- Central part of a torque limiter: takes torque from a gearbox shaft, carries a clamped friction pack and closes the clamp force within itself.
- Shaft 50.8 mm, key 12.7 mm square. A 3/8-16 set screw, 50.8 mm long, bears on the key and is reached radially.
- Heights from the gearbox-side end: a facing, 105.2 to 177.8 mm across, bears at 19.05 mm.
- A bushing, bore 95.35 mm with 3 mm chamfers, stands there up to 43.65 mm.
- A sliding plate works between 43.65 and 54.1 mm; its hole is 95.9 mm with flats 82.65 mm apart. A second, with flats 83.05 mm apart, slides above it.
- A 3 3/4-16 UN-2B nut works between 65 and 86 mm.
- Loads: 1,540 N m in all, half through the first plate's flats; clamp force 27 kN.
- Room: 110 mm long, 190 mm across. Dusty, no oil.
- 3,000 a year, at low cost.

A flange and barrel in one piece keep the 27 kN clamp force off the shaft. Cut from bar, the blank would weigh about 20 kg for a 5 kg part, so I sand cast it in grey iron and machine the working faces.

The flange is thickest where it bends most: 19 mm at the boss, tapering to 7 mm at the rim, with a 3 mm fillet that the bushing's chamfer clears. Stress beside the barrel is about 40 MPa, against about 240 MPa of strength in iron this thick. The eight ribs behind it have 2 degrees of draft. One is 20 mm wide and runs to the rim, giving the set screw 20 mm of thread over the keyway and a clear way in.

Two flats 82.55 mm apart start at 43.65 mm, where the bushing ends. The thread starts only at 59.1 mm, behind a 3 mm relief, so the first plate drives on solid flats. The keyway lies midway between the flats, under the full barrel wall.

The part in CadQuery (millimetres):

```python
"""Hub."""

from math import hypot, radians, sqrt, tan
import cadquery as cq

IN = 25.4
BODY_D = 7 * IN
EDGE = 0.5
HUB_L = 3.875 * IN
BORE_D = 2 * IN  # takes a 2 in shaft
KEY_W = 0.5 * IN  # ANSI B17.1 keyway, 1/2 x 1/4 in
KEY_TOP = sqrt(BORE_D**2 - KEY_W**2) / 2 + KEY_W / 2 + 0.15
BARREL_D, THREAD_P = 3.75 * IN, IN / 16  # 3 3/4-16 UN-2A and 2B
CREST_D = BARREL_D - 0.1
THREAD_H, THREAD_ROOT = 0.613 * THREAD_P, 0.26  # depth of the hub's groove, and width of its floor
FLATS = 3.25 * IN
LEAD_IN = 1.2
RELIEF_W, RELIEF_D = 3, 92.6
FLANGE_Z, FLANGE_R = 0.75 * IN, 3  # friction face, and its fillet to the barrel
BOSS_D, WEB_SLOPE = 3.5 * IN, 15  # the flange tapers from its full height at the boss to 7 at the rim
RIBS, RIB_W, RIB_SPAN, RIB_KNEE, RIB_SLOPE = 8, 7, 166, 64, 20
PAD_W = 20  # one rib is wide and runs to the rim: it holds the set screw
DRAFT, CAST_R = 2, 3
SET_Z, SET_CLEAR, SET_THREAD_L = FLANGE_Z / 2, 10, 20  # set screw over the keyway
SET_D = 0.375 * IN
SPROCKET_T = 17.6
BUSH_L = 24.6
FACING_T = 3 / 16 * IN
PLATE_T = 5 / 16 * IN
SPROCKET_Z = FLANGE_Z + FACING_T
PLATE_Z = SPROCKET_Z + SPROCKET_T + FACING_T
FLATS_Z = FLANGE_Z + BUSH_L
RELIEF_Z = PLATE_Z + PLATE_T + 2  # the thread ends above the pressure plate, which drives on solid flats
THREAD_Z = RELIEF_Z + RELIEF_W


def web_z(r):
    """Height of the flange's back at that radius."""
    return (r - BOSS_D / 2) * tan(radians(WEB_SLOPE))


def make_ribbed_back():
    """The hub's flange with the ribs that are cast behind it, before rim and end face are trimmed"""
    inner, outer = BORE_D / 2, BODY_D / 2 + PAD_W
    roots = cq.Plane(origin=(0, 0, web_z(outer)), xDir=(1, 0, 0), normal=(0, 0, -1))
    height = FLANGE_Z + 2 * CAST_R

    back = cq.Workplane(roots).circle(inner + CAST_R).extrude(height, taper=DRAFT)
    rib_pair = cq.Workplane(roots).slot2D(RIB_SPAN, RIB_W).extrude(height, taper=DRAFT)
    for n in range(RIBS // 2):
        back = back.union(rib_pair.rotate((0, 0, 0), (0, 0, 1), n * 360 / RIBS))

    # the ribs fall toward the rim
    run = RIB_KNEE / 2
    fall = run * tan(radians(RIB_SLOPE))
    back = back.cut(
        cq.Workplane("XZ")
        .polyline([(RIB_KNEE - run, -fall), (RIB_KNEE + run, -fall), (RIB_KNEE + run, fall)])
        .close()
        .revolve(360, (0, 0, 0), (0, 1, 0))
    )

    pad = (
        cq.Workplane(roots)
        .center(BODY_D / 4, 0)
        .slot2D(BODY_D / 2 + PAD_W, PAD_W)
        .extrude(height, taper=DRAFT)
    )
    web = (
        cq.Workplane("XZ")
        .polyline([(0, web_z(inner)), (inner, web_z(inner)), (outer, web_z(outer)), (outer, outer), (0, outer)])
        .close()
        .revolve(360, (0, 0, 0), (0, 1, 0))
    )

    def at_rib_foot(edge):
        """True for the edges where boss and ribs meet the web."""
        ends = [(hypot(p.x, p.y), p.z) for p in (edge.startPoint(), edge.endPoint())]
        return all(r < outer - 1 and abs(z - web_z(r)) < 0.01 for r, z in ends)

    return back.union(pad).union(web).edges().filter(at_rib_foot).fillet(CAST_R)


def make_thread_groove(root_d, crest_d, floor):
    """One turn of a 60 degree groove, from z = 0 up; it starts on a flat of the hub."""
    root, depth = root_d / 2, 1.1 * (crest_d - root_d) / 2
    mouth = floor / 2 + abs(depth) * tan(radians(30))
    turn = cq.Wire.makeHelix(THREAD_P, THREAD_P, root)
    return (
        cq.Workplane("XZ")
        .polyline([(root, -floor / 2), (root + depth, -mouth), (root + depth, mouth), (root, floor / 2)])
        .close()
        .sweep(turn, isFrenet=True)
        .rotate((0, 0, 0), (0, 0, 1), 90)
    )


back, groove = make_ribbed_back(), make_thread_groove(CREST_D - 2 * THREAD_H, CREST_D, THREAD_ROOT)

hub = (
    cq.Workplane("XZ")
    .moveTo(BORE_D / 2, 0)
    .lineTo(BODY_D / 2 - EDGE, 0)
    .lineTo(BODY_D / 2, EDGE)
    .lineTo(BODY_D / 2, FLANGE_Z - EDGE)
    .lineTo(BODY_D / 2 - EDGE, FLANGE_Z)
    .lineTo(BARREL_D / 2 + FLANGE_R, FLANGE_Z)
    .tangentArcPoint((-FLANGE_R, FLANGE_R))
    .lineTo(BARREL_D / 2, RELIEF_Z - EDGE)
    .lineTo(BARREL_D / 2 - EDGE, RELIEF_Z)
    .lineTo(RELIEF_D / 2, RELIEF_Z)
    .lineTo(RELIEF_D / 2, THREAD_Z)
    .lineTo(CREST_D / 2, THREAD_Z)
    .lineTo(CREST_D / 2, HUB_L)
    .lineTo(BORE_D / 2, HUB_L)
    .close()
    .revolve(360, (0, 0, 0), (0, 1, 0))
    .intersect(back)
)

# two driving flats
hub = hub.cut(
    cq.Workplane("XY", origin=(0, 0, FLATS_Z))
    .pushPoints([(0, -FLATS), (0, FLATS)])
    .rect(BODY_D, FLATS)
    .extrude(HUB_L)
)
bore_edge = hub.edges(cq.selectors.NearestToPointSelector((0, 0, 0)))
hub = hub.edges(">Z").add(bore_edge).chamfer(LEAD_IN)

hub = hub.cut(cq.Workplane("XY").box(KEY_TOP, KEY_W, HUB_L, centered=(False, True, False)))
hub = hub.copyWorkplane(cq.Workplane("YZ", origin=(BODY_D, 0, SET_Z))).cboreHole(
    SET_D, SET_CLEAR, BODY_D - KEY_TOP - SET_THREAD_L, BODY_D
)

turns = [
    groove.val().translate(cq.Vector(0, 0, HUB_L - n * THREAD_P))
    for n in range(int((HUB_L - RELIEF_Z) / THREAD_P) + 1)
]
hub = hub.cut(cq.Workplane("XY").newObject(turns))

result = hub
```
